- Four go into each kitchen wrap dispenser: 240,000 a year.
- Job: closes one end of a tubular spindle and forms the journal on which it turns.
- Datum: the tube's end; distances outward, mm.
- Tube: 22 outside, 21 bore. After fitting, a bead 3 wide and 0.5 deep will be rolled into it, centred 6 inside the end, and its sawn edge will be rolled in by 0.5.
- Cradle: an open seat 13.5 wide and about 1.7 thick, inner face at 32.3. Keepers pass 6.9 above the axis. Room ends at 40.5.
- The spindle must pass a card core of 23 bore.
- Slit rings that grip a 22 mm diameter must be able to slide out as far as 31.5.
- Load: half of a 1 kg roll, turned by hand. Slight drag is welcome, as it stops overrun.
- Dry running, damp kitchen.

The rings must slide out to 31.5 mm, so the cap continues the tube's 22 mm diameter that far and ends in a shoulder. Beyond it a 13 mm journal, 8 mm long, lies in the 13.5 mm cradle, with about 0.8 mm of end play at the shoulder.

Inside the tube is a 12 mm plug, 21.05 mm across, so it starts 0.05 mm tight. Its end is tapered to enter easily. A groove 6 mm in takes the rolled bead, and a recess at the shoulder takes the tube's turned-in edge.

Polypropylene suits slow, dry turning under 5 N and gives the small drag that stops a roll from running on. The cap is injection-moulded and hollow, with walls mostly of 1.5 to 2.4 mm, which avoids sinks in the journal.

The mould parts along the axis, so plug and journal stay parallel without draft. A side core forms the hollow.

The part in FreeCAD (millimetres):

```python
"""Spindle cap."""

import math
import FreeCAD as App
import Part
from FreeCAD import Vector

DRAFT = 1
RIB_DRAFT = 0.5
SNUG = 0.05
EDGE_R = 0.5
SPINDLE_D = 22
TUBE_WALL = 0.5
CRIMP_AT = 6
CRIMP_W = 3
CRIMP_DEEP = 0.5
CAP_LONG, CAP_WALL, PLUG_LONG, JOURNAL_D, JOURNAL_LONG = 31.5, 1.5, 12, 13, 8  # tube and caps carry the longest roll and both its slit rings


def lean(height, angle=DRAFT):
    return height * math.tan(math.radians(angle))


def crimp(radius, z):
    """The section of the bead that locks a cap in its tube."""
    return [(radius, z - CRIMP_W / 2), (radius - CRIMP_DEEP, z - CRIMP_W / 6), (radius - CRIMP_DEEP, z + CRIMP_W / 6), (radius, z + CRIMP_W / 2)]


def rounded(before, corner, after):
    """Start, middle and end of the arc that rounds a corner."""
    back = (before - corner).normalize()
    ahead = (after - corner).normalize()
    half = back.getAngle(ahead) / 2
    reach = EDGE_R / math.tan(half)
    middle = corner + (back + ahead).normalize() * (EDGE_R / math.sin(half) - EDGE_R)
    return [corner + back * reach, middle, corner + ahead * reach]


plug, body, journal, tip = (SPINDLE_D + SNUG) / 2 - TUBE_WALL, SPINDLE_D / 2, JOURNAL_D / 2, CAP_LONG + JOURNAL_LONG
bore = plug - CAP_WALL
points = [Vector(x, 0, z) for x, z in [
    (bore, -PLUG_LONG), (plug - 0.4, -PLUG_LONG), (plug, 1.5 - PLUG_LONG), *crimp(plug, -CRIMP_AT), (plug, -CRIMP_W / 2), (plug - CRIMP_DEEP, 0), (body, 0),
    (body, CAP_LONG - 0.1), (journal, CAP_LONG), (journal, tip - 0.2), (0, tip),
    (0, tip - CAP_WALL), (journal - CAP_WALL - 0.1, tip - CAP_WALL), (journal - CAP_WALL, CAP_LONG - CAP_WALL),
    (bore - lean(CAP_LONG + PLUG_LONG, RIB_DRAFT), CAP_LONG - CAP_WALL),
]]

# the corners of the upper half are rounded, except those on the axis
corners = []
for i, point in enumerate(points):
    if point.x > 1 and point.z > CAP_LONG / 2:
        corners.append(rounded(points[i - 1], point, points[(i + 1) % len(points)]))
    else:
        corners.append([point])

edges = []
for i, corner in enumerate(corners):
    edges.append(Part.LineSegment(corners[i - 1][-1], corner[0]).toShape())
    if len(corner) == 3:
        edges.append(Part.Arc(*corner).toShape())

section = Part.Face(Part.Wire(edges))
cap = section.revolve(Vector(0, 0, 0), Vector(0, 0, 1), 360)

result = cap
Part.show(result)
```
